A camp chair's back hangs on two uprights inside cloth sleeves. Something must keep each sleeve from sliding down its upright.

- The upright is a 20 mm tube, closed by a smooth plastic plug that ends level with the sleeve's top edge.
- In plan, the bound sleeve is 11 mm in radius round the tube. Two layers then converge toward the mesh, and their lap begins 72 mm inward from the tube's axis.
- Assume a downward pull of 150 N per upright when a heavy sitter slides in the seat.
- It must pack flat with the cloth and stand rain and sun.
- Needed: 120,000 a year, for left and right.

The plug is a ready-made support, so the simplest stop is a lid: a flat piece of 0.5 mm polyester cloth sewn across the sleeve's mouth. The back then hangs from the tops of the uprights, with no screw or clip through the tube.

The lid follows the outside of the bound sleeve, round the tube and along both converging layers. It ends 69 mm inward from the axis, 3 mm short of the lap, so it adds no layer to that seam. The sewn edge is some 175 mm long, but the plug bears on the lid only at the tube, so the 38 mm of seam round it takes nearly all the pull: 150 N puts about 4 N on each millimetre there. A lockstitched seam in such cloth holds some 10 N.

Being flat and of one thickness, it is die-cut in stacks, and the model shows it flat, as it is cut. A lid that ended flush with the sleeve would leave nothing to sew by, so an 8 mm hem runs along the sewn edge, to be turned down over the sleeve's 9 mm binding and stitched there. Round the tube the hem's outer edge is 27 mm longer than its fold, and would pucker. Six notches take out 24 mm of that, and their sides just overlap once the hem is down, so the seam there keeps its 38 mm. They stop 1 mm short of the fold, and so leave the lid itself whole. Turned over, the same piece fits the other upright.

The model, in CadQuery:

```python
"""Sleeve top. Shuts a back sleeve over the upright's plug, so that the back hangs from it. Drawn flat, as it is cut."""

from math import asin, atan2, cos, degrees, hypot, radians, sin, tan
import cadquery as cq


def polar(length, angle):
    return (length * cos(radians(angle)), length * sin(radians(angle)))


UPRIGHT_TUBE = (20, 1.4)
CLOTH = 0.5
UPRIGHT_X = 264
MESH_X = 180
LAP = 12
SLACK = 0.05
BACK_SLEEVE = (UPRIGHT_TUBE[0] / 2 + SLACK, UPRIGHT_X - MESH_X)
HEM = 8  # turned down over the sleeve's binding, and stitched there
NOTCHES = 6  # in the hem, where it rounds the tube
NOTCH_ROOT = 1  # from the fold to the notches


def sleeve_slope(r, reach):
    """The angle at which the rear layer runs from the tube down to the seam."""
    return degrees(atan2(r - CLOTH, reach - LAP) + asin(r / hypot(reach - LAP, r - CLOTH)))


def sleeve_outline(size, k):
    """A sleeve's section, k outside the cloth's inner face."""
    (r, reach), slope = size, sleeve_slope(*size)
    return (
        cq.Workplane("XZ")
        .polyline([
            polar(r + k, 90 + slope),
            (LAP - reach - k * tan(radians(slope / 2)), CLOTH - r + k),
            (-reach, CLOTH - r + k),
            (-reach, -r - k),
            (0, -r - k),
        ])
        .threePointArc((r + k, 0), polar(r + k, 90 + slope))
        .close()
    )


top = (
    sleeve_outline(BACK_SLEEVE, 2 * CLOTH + HEM)
    .extrude(CLOTH / 2, both=True)
    .intersect(cq.Workplane("XY").box(2 * (BACK_SLEEVE[1] - LAP - 3), 2 * CLOTH, 4 * BACK_SLEEVE[0]))
)

# Each notch opens by the angle between two of them, and so closes when the hem is turned down
pitch = (180 + sleeve_slope(*BACK_SLEEVE)) / NOTCHES
root, half = BACK_SLEEVE[0] + 2 * CLOTH + NOTCH_ROOT, HEM * tan(radians(pitch / 2))
notch = (
    cq.Workplane("XZ")
    .polyline([(root, 0), (root + HEM, half), (root + HEM, -half)])
    .close()
    .extrude(CLOTH, both=True)
)
for k in range(NOTCHES):
    top = top.cut(notch.rotate((0, 0, 0), (0, 1, 0), 90 - (k + 0.5) * pitch))

result = top
```
